A scanner's moving body carries its optics 165 mm at 25 mm/s in a dark, dry case, pulled with up to 17 N; 300 a year. From the view's middle x, the scan line y and the guide rod's axis z, in mm: 122 × 15 × 3 mirrors at (y, z) = (0, 19), (−31.2, 22), (10, 1), folding a vertical view into a lens at (−21.7, 1) in a 14 mm sleeve; sensor board on y −60, screws x ±36, z 8; 104 mm lamp board at (−11, 28.8), tilted 35°, and reflector at (7.5, 29.5), tilted 45°, both facing the line; 13 mm flat cable clamped at (−48, 14). The rod, x 68, runs in two 12 mm bushes, a guide pad's 5 mm stem rises from (−64, −29, 3.5), the belt's back lies at x 79.2, z 15, and a home switch's 3.8 mm slot, at (86, −21) when home, opens below z −4.5; a flat cover closes the top, within y −63 to 21 and z −11 to 35.

Three tilted mirrors, a lens and a sensor must keep their places in one light, dark body. Black sintered PA12 makes the slanted seats and closed chamber in one piece; machining would need several parts.

The shell is 110 × 78 × 43 mm, with 2.5 mm side walls that carry the mirrors and 1.5 mm elsewhere. Each mirror slides in through side windows that stay 1.5 mm off its coating. It lies on three ridges, so it can't rock or be bent, and barbs behind the lugs hold its clips.

A chamber 47 mm wide shuts the sensor off from all light but the lens's. A 24 × 20 mm hatch in the floor reaches the lens for focusing.

The rod's boss is 50 mm long, to keep the wide body square under a pull from one side. Its seats are reamed, because a sintered hole is too rough for a press fit. An 8 mm thick arm takes the belt, and a 1.5 mm flag enters the switch.

The model, in CadQuery:

```python
"""Carriage. x and y are measured as in the brief; z = 0 is the bench, 32 below the guide rod's axis."""

import cadquery as cq
from math import atan2, cos, degrees, pi, radians, sin, tan

FOOT_H = 10
BASE_T = 1.9
BASE_TOP = FOOT_H + BASE_T
PILLAR_H = 65
DECK_Z = BASE_TOP + PILLAR_H


def polar(centre, length, angle):
    return centre[0] + length * cos(radians(angle)), centre[1] + length * sin(radians(angle))


GLASS_T = 3
SPACER_H, TAPE_T = 4, 0.5  # the spacers take up the glazing tape, the glass and a gap of 0.5 under the deck
CARRIER_TOP = DECK_Z - SPACER_H
GLASS_Z = CARRIER_TOP + TAPE_T
GLASS_TOP = GLASS_Z + GLASS_T
RAIL_Z = 33
ROD_X = 68
ROD_Z = 32
CAR_X, CAR_FRONT, CAR_REAR, CAR_BOTTOM, CAR_TOP = 55, -60, 18, 22.5, 65.5
CAR_SIDE, CAR_WALL = 2.5, 1.5
BOSS_D, BOSS_Y = 17, (-54, -4)
BUSH_SEAT = 12
PAD_AT = (-64, -29)
PAD_D = 12
PAD_FLANGE = 2.5
PAD_SEAT = 5
OUTRIGGER_H = 8
PIXEL, DPI, FOCAL, CCD_DEPTH = 0.011, 600, 28, 3
REDUCTION = 25.4 / DPI / PIXEL
FOCUS_Z, LENS_Z, LENS_Y = GLASS_TOP + 2, 33, CAR_FRONT + CCD_DEPTH + FOCAL * (1 + 1 / REDUCTION)
LIGHT_PATH = [(0, FOCUS_Z), (0, 51), (-31.2, 54), (10, LENS_Z), (LENS_Y, LENS_Z)]
LENS_L = 18
LENS_HEAD = (14, 3)
LENS_RING = (15, 2)
FOCUS_SET = 1
SLEEVE_SEAT = 14
SLEEVE_L = 8
LENS_RING_Y = LENS_Y + LENS_L / 2 - LENS_HEAD[1] - FOCUS_SET - LENS_RING[1]
SLEEVE_Y, LENS_BLOCK = LENS_RING_Y - SLEEVE_L, (20, SLEEVE_L - 0.3)
HATCH, HATCH_LAP, SEAL_T = (24, 20), 3, 0.3
HATCH_Y = SLEEVE_Y + LENS_BLOCK[1] + HATCH[1] / 2
MIRROR_L, MIRROR_W, MIRROR_T, MIRROR_PLAY, COATING_CLEAR, WINDOW_LEAD = 122, 15, 3, 0.5, 1.5, 0.7
LUG_T, RIDGE_W, RIDGE_H = 2, 1.5, 0.5
LUG_BACK = MIRROR_T + RIDGE_H + LUG_T
CLIP_EYE, CLIP_EYE_AT, BARB_H = 2.4, 2.8, 0.7
LAMP_AT = (-11, 60.8)
LAMP_TILT = 35
LAMP_BOARD = (104, 12, 1)
LAMP_SCREWS = [(x, -2.5) for x in (-32.5, 32.5)]
REFLECTOR_AT, REFLECTOR_TILT, REFLECTOR = (7.5, 61.5), -45, (104, 8, 0.5)
SHELF_Z = 57.8
COVER_SCREWS = [(x, y) for x in (-50.5, 50.5) for y in (-56, 14)]
SENSOR_SCREWS = [(-36, 7), (36, 7)]
SENSOR_SET = 1.5
CCD_WINDOW = (47, 16)
LEAD_NOTCH_X = -24
LEAD_PADS_Y = -3.8
SOLDER_ROOM = (8, 5)
CHAMBER_TOP = LENS_Z + CCD_WINDOW[1] / 2 + CAR_WALL
PILOT_22, PILOT_29 = 1.7, 2.3  # for tapping screws 2.2 and 2.9
BELT_ARM_Y = (-38, -22)
BELT_ARM_T = 8
CLAMP_SCREW_DZ = 4.7
CLAMP_H = 17
FLAG_X, FLAG_Y, FLAG_T, FLAG_Z = 86, (-30, -18), 1.5, 23
BELT_PITCH = 2.032
PULLEY_TEETH = 20
BELT_BACK = 0.63
PITCH_R = BELT_PITCH * PULLEY_TEETH / (2 * pi)
PULLEY_R = PITCH_R - 0.254
PULLEY_AT = (86, 97)
PLATE_POST_H, PLATE_T = 25, 3.04
PLATE_Z = FOOT_H + PLATE_POST_H
PIN_COLLAR_T = 1
GEAR_Z = PLATE_Z + PLATE_T + PIN_COLLAR_T
BELT_SEAT = (6, 10)
BELT_Z = GEAR_Z + sum(BELT_SEAT) / 2
BELT_X = PULLEY_AT[0] - PULLEY_R - BELT_BACK
LAMP_SOCKET, SENSOR_FFC = (LEAD_NOTCH_X, 16), (0, 25)
UPRIGHT_FFC = (14, 3, 5.2)  # the flat cable's socket, on the inner face of the sensor board
CABLE_W = 13
CABLE_T = 0.3
CABLE_PLAY = 0.8
CABLE_PAD_ROOM = 1.5
FORMER_R = 6
FORMER_Y = -45.5
FORMER_FLAT = 5.5
FORMER_W = CABLE_W + 2 * CABLE_PLAY
FORMER_Z = LENS_Z + SENSOR_FFC[1] - CABLE_T / 2 - 2 * FORMER_R
FORMER_EAR, FORMER_EAR_Z, FORMER_PLAY = (27, 6, 2), 4, 0.3
FORMER_SCREWS = [(x, -FORMER_FLAT / 2) for x in (-10.5, 10.5)]
CABLE_SLOT = (18, 7)
ON_BASE = (True, True, False)


def shelf_plane(at, tilt):
    """A seat across the carriage whose normal leans toward +y by tilt."""
    return cq.Plane((0, *at), (1, 0, 0), (0, sin(radians(tilt)), cos(radians(tilt))))


def mirror_plane(before, at, after):
    """A mirror's normal halves the angle between the rays that meet on it."""
    normal = (cq.Vector(before) - cq.Vector(at)).normalized() + (cq.Vector(after) - cq.Vector(at)).normalized()
    return shelf_plane(at, degrees(atan2(normal.x, normal.y)))


MIRROR_PLANES = [mirror_plane(*LIGHT_PATH[k:k + 3]) for k in range(len(LIGHT_PATH) - 2)]
LAMP_PLANE = shelf_plane(LAMP_AT, LAMP_TILT)
SENSOR_PLANE = cq.Plane((0, CAR_FRONT, LENS_Z), (1, 0, 0), (0, -1, 0))


def hatch_seal_plan(grow=0):
    return cq.Sketch().rect(*(side + 2 * (HATCH_LAP + grow) for side in HATCH)).vertices().fillet(2 + grow)


middle, depth, inside = (CAR_FRONT + CAR_REAR) / 2, CAR_REAR - CAR_FRONT, CAR_X - CAR_SIDE
boss_y, boss_l, arm_y, arm_l = sum(BOSS_Y) / 2, BOSS_Y[1] - BOSS_Y[0], sum(BELT_ARM_Y) / 2, BELT_ARM_Y[1] - BELT_ARM_Y[0]
body = (
    cq.Workplane("XY", origin=(0, middle, CAR_BOTTOM))
    .box(2 * CAR_X, depth, CAR_TOP - CAR_BOTTOM, centered=ON_BASE)
    .edges("|Z").fillet(2)
    .cut(cq.Workplane("XY", origin=(0, middle, CAR_BOTTOM + CAR_WALL))
         .box(2 * inside, depth - 2 * CAR_WALL, CAR_TOP, centered=ON_BASE))
)

# Shelves for lamp and reflector; the view passes between them
white_low, white_top = (polar(REFLECTOR_AT, s * (REFLECTOR[1] / 2 + 0.5), -REFLECTOR_TILT) for s in (-1, 1))
body = body.union(
    cq.Workplane("YZ")
    .polyline([(white_low[0], SHELF_Z), (white_low[0] + CAR_WALL, SHELF_Z), (white_top[0] + CAR_WALL, CAR_TOP - CAR_WALL),
               (CAR_REAR - 1, CAR_TOP - CAR_WALL), (CAR_REAR - 1, CAR_TOP), (white_top[0], CAR_TOP), white_top, white_low])
    .close()
    .extrude(inside, both=True)
)
lamp = cq.Workplane(LAMP_PLANE)
body = (
    body.union(lamp.rect(2 * inside, LAMP_BOARD[1]).extrude(-CAR_WALL))
    .union(lamp.pushPoints(LAMP_SCREWS).circle(2.4).extrude(-5.5))
    .cut(lamp.pushPoints(LAMP_SCREWS).circle(PILOT_22 / 2).extrude(-5.5))
    .cut(lamp.pushPoints([(LEAD_NOTCH_X, LEAD_PADS_Y)]).rect(*SOLDER_ROOM).extrude(-CAR_WALL))
)
top = cq.Workplane("XY", origin=(0, 0, CAR_TOP))
body = (
    body.union(top.pushPoints(COVER_SCREWS).circle(3).extrude(-8))
    .cut(top.pushPoints(COVER_SCREWS).circle(PILOT_22 / 2).extrude(-6.5))
)

# Each mirror slides in from the left on its back, through two flared windows that stay clear of its coating.
# It lies on three ridges, two on the right lug and one on the left; behind each lug is a barb for its clip.
window, end = (MIRROR_W + 2 * MIRROR_PLAY, COATING_CLEAR + MIRROR_T + RIDGE_H), MIRROR_L / 2
catch, seat, outer = end - CLIP_EYE_AT - CLIP_EYE / 2 + 0.05, -MIRROR_T - RIDGE_H, (MIRROR_W - RIDGE_W) / 2
lug_x, lug_l, ridge_run = (end + CAR_X - 1) / 2, end - CAR_X + 1, RIDGE_H / tan(radians(30))
for plane in MIRROR_PLANES:
    centre = plane.toWorldCoords((0, 0, COATING_CLEAR - window[1] / 2))
    edgewise = cq.Plane(plane.origin, plane.xDir, -plane.yDir)
    body = body.cut(cq.Workplane(cq.Plane(centre, plane.xDir, plane.zDir)).box(MIRROR_L, *window))
    for x in (-CAR_X, inside):
        body = body.cut(
            cq.Workplane(cq.Plane(centre, plane.yDir, plane.xDir))
            .workplane(offset=x)
            .rect(window[0] + 2 * WINDOW_LEAD, window[1] + 2 * WINDOW_LEAD)
            .extrude(WINDOW_LEAD, taper=45)
        )
    body = body.union(
        cq.Workplane(plane)
        .workplane(offset=seat)
        .pushPoints([(-lug_x, 0), (lug_x, 0)])
        .rect(lug_l, MIRROR_W)
        .extrude(-LUG_T)
    )
    for side, across in ((1, -outer), (1, outer), (-1, 0)):
        low, high = side * lug_x - lug_l / 2, side * lug_x + lug_l / 2
        body = body.union(
            cq.Workplane(edgewise)
            .workplane(offset=across)
            .polyline([(low, seat), (high, seat), (high - ridge_run, seat + RIDGE_H), (low + ridge_run, seat + RIDGE_H)])
            .close()
            .extrude(RIDGE_W / 2, both=True)
        )
    barb = (
        cq.Workplane(edgewise)
        .polyline([(catch, -LUG_BACK), (catch, -LUG_BACK - BARB_H), (catch + 0.8, -LUG_BACK - BARB_H), (catch + 2.1, -LUG_BACK)])
        .close()
        .extrude(CLIP_EYE / 2 - 0.3, both=True)
    )
    body = body.union(barb).union(barb.mirror("YZ"))

# The dark chamber: shut on all sides, so that the CCD sees only the lens
length, height = SLEEVE_Y - CAR_FRONT - CAR_WALL, CHAMBER_TOP - CAR_BOTTOM - CAR_WALL
chamber = cq.Workplane("XY", origin=(0, CAR_FRONT + CAR_WALL, CAR_BOTTOM + CAR_WALL))
body = (
    body.union(chamber.box(CCD_WINDOW[0] + 2 * CAR_WALL, length + CAR_WALL, height, centered=(True, False, False)))
    .cut(chamber.box(CCD_WINDOW[0], length, height - CAR_WALL, centered=(True, False, False)))
)

# Lens block, and the hatch in the floor through which the lens is fitted, focused and locked
hatch = cq.Workplane("XY", origin=(0, HATCH_Y, CAR_BOTTOM))
body = (
    body.union(cq.Workplane("XY", origin=(0, SLEEVE_Y, CAR_BOTTOM))
               .box(*LENS_BLOCK, CHAMBER_TOP - CAR_BOTTOM, centered=(True, False, False)))
    .cut(hatch.box(*HATCH, CAR_WALL, centered=ON_BASE).edges("|Z").fillet(2))
    .cut(hatch.placeSketch(hatch_seal_plan(grow=0.5)).extrude(SEAL_T))
)
body = (
    body.copyWorkplane(cq.Workplane("XZ", origin=(0, SLEEVE_Y, LENS_Z)))
    .pushPoints([(0, 0)])
    .cskHole(SLEEVE_SEAT, SLEEVE_SEAT + 0.6, 90, depth=LENS_BLOCK[1])
)

# CCD window, bosses and room for the sensor board's solder joints; notch for the lamp's lead
sensor = cq.Workplane(SENSOR_PLANE)
body = (
    body.cut(sensor.rect(*CCD_WINDOW).extrude(-CAR_WALL))
    .union(sensor.pushPoints(SENSOR_SCREWS).circle(3.5).extrude(-10))
    .cut(sensor.pushPoints(SENSOR_SCREWS).circle(PILOT_29 / 2).extrude(-9))
    .cut(sensor.pushPoints([LAMP_SOCKET]).rect(*SOLDER_ROOM).extrude(-CAR_WALL))
    .cut(top.pushPoints([(LEAD_NOTCH_X, CAR_FRONT)]).rect(4, 3 * CAR_WALL).extrude(-5))
)

# Window for the flat cable and its socket; a bed for its pad on the chamber's roof, between two cheeks for the former
bed, cheek = FORMER_Z - CABLE_PAD_ROOM, FORMER_Z + FORMER_EAR_Z
body = (
    body.cut(cq.Workplane("XY", origin=(0, CAR_FRONT, bed))
             .box(CABLE_SLOT[0], CAR_WALL, LENS_Z + SENSOR_FFC[1] + UPRIGHT_FFC[1] + SENSOR_SET - bed, centered=(True, False, False)))
    .union(cq.Workplane("XY", origin=(0, FORMER_Y - FORMER_FLAT / 2, CHAMBER_TOP))
           .box(*FORMER_EAR[:2], cheek - CHAMBER_TOP, centered=ON_BASE))
    .cut(cq.Workplane("XY", origin=(0, FORMER_Y - FORMER_FLAT / 2, bed))
         .box(FORMER_W + 2 * FORMER_PLAY, FORMER_EAR[1], cheek - bed, centered=ON_BASE))
    .cut(cq.Workplane("XY", origin=(0, FORMER_Y, cheek))
         .pushPoints(FORMER_SCREWS).circle(PILOT_22 / 2).extrude(-6))
)

# Bush boss, belt arm and home flag
flag_l, flag_h = FLAG_X - ROD_X, ROD_Z + 4 - FLAG_Z
body = (
    body.union(cq.Workplane("XZ", origin=(ROD_X, boss_y, ROD_Z)).circle(BOSS_D / 2).extrude(boss_l / 2, both=True))
    .union(cq.Workplane("XY", origin=((ROD_X + CAR_X - 1) / 2, boss_y, ROD_Z)).box(ROD_X - CAR_X + 1, boss_l, 8))
    .union(cq.Workplane("XY", origin=(BELT_X - BELT_ARM_T / 2, arm_y, ROD_Z + 1))
           .box(BELT_ARM_T, arm_l, BELT_Z + CLAMP_H / 2 - ROD_Z - 1, centered=ON_BASE))
    .union(cq.Workplane("XZ", origin=(FLAG_X + FLAG_T / 2, sum(FLAG_Y) / 2, ROD_Z + 4))
           .polyline([(0, 0), (-flag_l, 0), (-flag_l, -3), (-FLAG_T, -3), (-FLAG_T, -flag_h), (0, -flag_h)])
           .close()
           .extrude((FLAG_Y[1] - FLAG_Y[0]) / 2, both=True))
    .cut(cq.Workplane("YZ", origin=(BELT_X, 0, 0))
         .pushPoints([(arm_y, BELT_Z + s * CLAMP_SCREW_DZ) for s in (-1, 1)])
         .circle(PILOT_29 / 2)
         .extrude(-BELT_ARM_T))
    .cut(cq.Workplane("XZ", origin=(ROD_X, BOSS_Y[0], ROD_Z)).circle(BUSH_SEAT / 2).extrude(-boss_l))
)

# Outrigger for the slide pad
pad = cq.Workplane("XY", origin=(*PAD_AT, RAIL_Z + PAD_FLANGE))
outrigger = (
    pad.circle(PAD_D / 2).extrude(OUTRIGGER_H)
    .union(pad.box(-PAD_AT[0] - CAR_X + 1, PAD_D, OUTRIGGER_H, centered=(False, True, False)))
    .cut(pad.circle(PAD_SEAT / 2).extrude(OUTRIGGER_H))
)
body = body.union(outrigger)

result = body
```
